Six emergency buttons that release a robot's brakes sit behind round holes in a painted steel lid. The holes must be closed against water and dust, yet a finger must still work the buttons.

Requirements, from the middle of the row:
- holes of 15 mm diameter at x = ±9, ±27 and ±45 mm, all at y = 0;
- flush fastener ends, 4.2 mm across, in the lid at (0, -11) and (±61, -11);
- it goes on the outside of the flat lid, with at least 5 mm of cover round the outer holes;
- free room: 140 x 40 mm;
- washed down daily, some sunlight, 0 to 40 °C;
- 60 a year.

A soft sheet stuck over the whole row seals all six holes at once; separate button caps would mean six seals.

EPDM stands water, sunlight and cement, and stretches under a finger. The sheet is 1 mm thick and self-adhesive, so it needs no frame or screws. It is laser-cut, which at 60 a year saves a cutting die.

The row of holes is 105 mm long and 15 mm high. The sheet is 120 x 30 mm, so 7.5 mm sticks to the lid on every side. Between the holes there is only 3 mm of metal, so the outer border does the sealing. The corners have a radius of 6 mm, because square ones would be the first to peel.

It runs over the fastener end below the middle and the edges of the two at the sides; since they are flush, the sheet still lies flat.

The sheet is blank and hides the buttons. With no numbers beside it, nobody could tell which brake a finger will release, and the wrong one can let the arm drop. So the lid's designer is asked for a self-adhesive label of etched stainless steel, 110 x 5 mm, right above the sheet, with the number of each button's axis over its hole in figures 4 mm high, upright when the lid is on the robot. The sheet takes 30 mm of the 40 mm of free height, which leaves 5 mm above it and 5 mm below, so the label fits. The lid has no such label yet, and the sheet must not be made before one is added.

The model, in build123d:

```python
"""Button membrane. Closes the holes over the brake release buttons."""

import math
from build123d import *

Z = Vector(0, 0, 1)


def polar(r, angle, about=(0, 0)):
    return about[0] + r * math.cos(math.radians(angle)), about[1] + r * math.sin(math.radians(angle))


def corners(x, y):
    return [(x, y), (-x, y), (-x, -y), (x, -y)]


def belt(circles, grow=0):
    """The face inside a belt laid round circles (x, y, r), which are listed anticlockwise."""
    circles = [(x, y, r + grow) for x, y, r in circles]
    if len(circles) == 1:
        return Face(Wire.make_circle(circles[0][2], Plane((*circles[0][:2], 0))))
    pairs = list(zip(circles, circles[1:] + circles[:1]))
    outward = [math.degrees(math.atan2(b[1] - a[1], b[0] - a[0]) - math.acos((a[2] - b[2]) / math.dist(a[:2], b[:2]))) for a, b in pairs]
    edges = []
    for (a, b), before, after in zip(pairs, outward[-1:] + outward, outward):
        edges.append(Edge.make_three_point_arc(*(polar(a[2], t, a) for t in (before, before + (after - before) % 360 / 2, after))))
        edges.append(Edge.make_line(polar(a[2], after, a), polar(b[2], after, b)))
    return Face(Wire(edges))


def oblong(w, h, r, at=(0, 0)):
    """The corner circles of a rounded rectangle."""
    return [(at[0] + x, at[1] + y, r) for x, y in corners(w / 2 - r, h / 2 - r)]


def plate(circles, thickness):
    extrude(belt(circles), thickness, Z)


with BuildPart() as membrane:
    plate(oblong(120, 30, 6), 1)

result = membrane.part
```
